The laser scanner of a serving robot stands on a deck and must look over the fuse holders behind it. This part lifts it to the right height. Twelve a year.

Heights are from the deck's top face.
- Deck: a pocket 58.4 mm square, corner radius 7.2, 1.5 mm deep, with 4.5 mm of sheet left below it. It has four 2.9 mm holes on a 43 mm square.
- Scanner: base 55.6 mm square, 0.11 kg, with M2.5 threads 6 mm deep on the same 43 mm square. Its turning head begins 23 mm above its base.
- The fuse holders reach 38 mm.
- The view slots span 26 to 88 mm.
- The screws come from under the deck; the longest in stock is M2.5x30.

To see over 38 mm, a head that begins 23 mm above the base needs at least 15 mm of lift. The longest screw sets the upper limit. I make the block 21.5 mm high, of which 1.5 mm sits in the pocket, so the lift is 20 mm and the head clears the fuse holders by 5 mm. An M2.5x30 screw passes 21.5 + 4.5 = 26 mm and still has 4 mm of thread in the scanner.

The outline is 58 mm square, which drops into the pocket with 0.4 mm of play. A 0.5 mm chamfer at the bottom leads it in.

A 44 mm bore empties the middle and leaves 7 mm of wall at the middle of each side. Four 2.9 mm holes run straight through. It is a PETG print, built upright without support.

The model, in CadQuery:

```python
"""Scanner pedestal. z = 0 is its underside, on the pocket's floor, 1.5 mm below the deck's top face."""

import cadquery as cq

M25_CLEAR = 2.9
LEAD_IN = 0.5
SCANNER_HOLES = 43
PEDESTAL = 58
PEDESTAL_HIGH = 21.5

pedestal = (
    cq.Workplane("XY")
    .box(PEDESTAL, PEDESTAL, PEDESTAL_HIGH, centered=(True, True, False))
    .edges("|Z")
    .fillet(7)
    .faces("<Z")
    .edges()
    .chamfer(LEAD_IN)
    .faces(">Z")
    .workplane(origin=(0, 0, PEDESTAL_HIGH))
    .hole(44)
    .rarray(SCANNER_HOLES, SCANNER_HOLES, 2, 2)
    .hole(M25_CLEAR)
)

result = pedestal
```
